Please design the holder for a camera and a rangefinder that look straight down from a drone. Five a year.

It bolts to a flat vertical face with two M3 screws at x = ±12. The face is a 3 mm aluminium hanger. The same two screws run on through it into threaded inserts and hold up one side of the water tub, which carries 3 kg of water. Datum: midway between them on that face, y outward, z up.

- The camera board is 25 x 24 mm with holes 21 mm apart, and its lens reaches 13 mm below its mounting face. The rangefinder is 35 mm wide with holes 30 mm apart, and reaches 12.5 mm down. Both take 2.2 x 6.5 mm tapping screws from below, through 2 mm boards; their leads come from above. Together they weigh 13 g.
- Two pumps stand beside the middle. Their clamps rise to z = -9.5 from |x| = 18 outward, and their motors to z = -6 from |x| = 31. Between x = ±18 the view down is free.
- Hoses hang out to y = 55 and down to z = -233. Keep them near the edge of the camera's picture.

There is spray and rotor vibration.

The boom's load is only 13 g, so reach and stiffness decide the shape. I print a ribbed boom in PA12.

The tub's weight passes between the hanger and the screws, not through the boom. But the foot is clamped under the same screw heads, and PA12 creeps, so the screws need medium threadlocker. Hold the tub up before you undo them.

The camera sits at y = 130, 75 mm beyond the hoses. From its lens they appear only about 18° or more off the vertical. The rangefinder sits at y = 38 and looks down the free gap between the pumps.

The shelf is 44 mm wide, 3 mm thick and 144 mm long. Its underside is at z = 10, so the rangefinder ends at z = -2.5, above the pumps' clamps. The foot stops at z = -8 and passes over the clamps by 1.5 mm. Two 2.5 mm side ribs run from the foot toward the tip, deepest at the foot, where the bending is greatest. A 26 x 60 mm window saves weight between the sensors.

Small bosses on top surround the screws' points, which end 1 mm below the bosses' open tops. A 7 mm hole above each sensor passes its lead.

CAD program (CadQuery, mm):

```python
"""Sensor bracket. A ribbed boom; its origin is on the hanger's face, between the screws."""

import cadquery as cq

CLEAR_M3, PILOT_22 = 3.4, 1.8
HANGER_X = 12
SHELF, CAMERA_Y, RANGER_Y, CAMERA_PITCH, RANGER_PITCH = (44, 144, 10), 130, 38, 21, 30  # the shelf's width, length and underside height; the camera looks down clear of the hoses
SHELF_FOOT = 8  # it passes over the pumps' clamps


def sensor_points():
    return [(side * pitch / 2, y) for pitch, y in ((CAMERA_PITCH, CAMERA_Y), (RANGER_PITCH, RANGER_Y)) for side in (-1, 1)]


width, reach, rise = SHELF
part = (
    cq.Workplane("YZ")
    .polyline([(0, -SHELF_FOOT), (3, -SHELF_FOOT), (3, rise), (reach, rise), (reach, rise + 3), (0, rise + 3)])
    .close()
    .extrude(width / 2, both=True)
)
for x in (-width / 2, width / 2 - 2.5):
    rib = (
        cq.Workplane("YZ", origin=(x, 0, 0))
        .polyline([(3, -SHELF_FOOT), (reach, rise - 3), (reach, rise), (3, rise)])
        .close()
        .extrude(2.5)
    )
    part = part.union(rib)

window = (
    cq.Workplane("XY", origin=(0, (CAMERA_Y + RANGER_Y) / 2, rise))
    .rect(26, 60)
    .extrude(3)
    .edges("|Z")
    .fillet(8)
)
bosses = cq.Workplane("XY", origin=(0, 0, rise + 3)).pushPoints(sensor_points()).circle(3).extrude(2.5)
pilots = cq.Workplane("XY", origin=(0, 0, rise)).pushPoints(sensor_points()).circle(PILOT_22 / 2).extrude(3 + 2.5)
sights = cq.Workplane("XY", origin=(0, 0, rise)).pushPoints([(0, CAMERA_Y), (0, RANGER_Y)]).circle(3.5).extrude(3)
screws = (
    cq.Workplane("XZ", origin=(0, 3, 0))
    .pushPoints([(-HANGER_X, 0), (HANGER_X, 0)])
    .circle(CLEAR_M3 / 2)
    .extrude(3)
)

result = part.cut(window).union(bosses).cut(pilots).cut(sights).cut(screws)
```
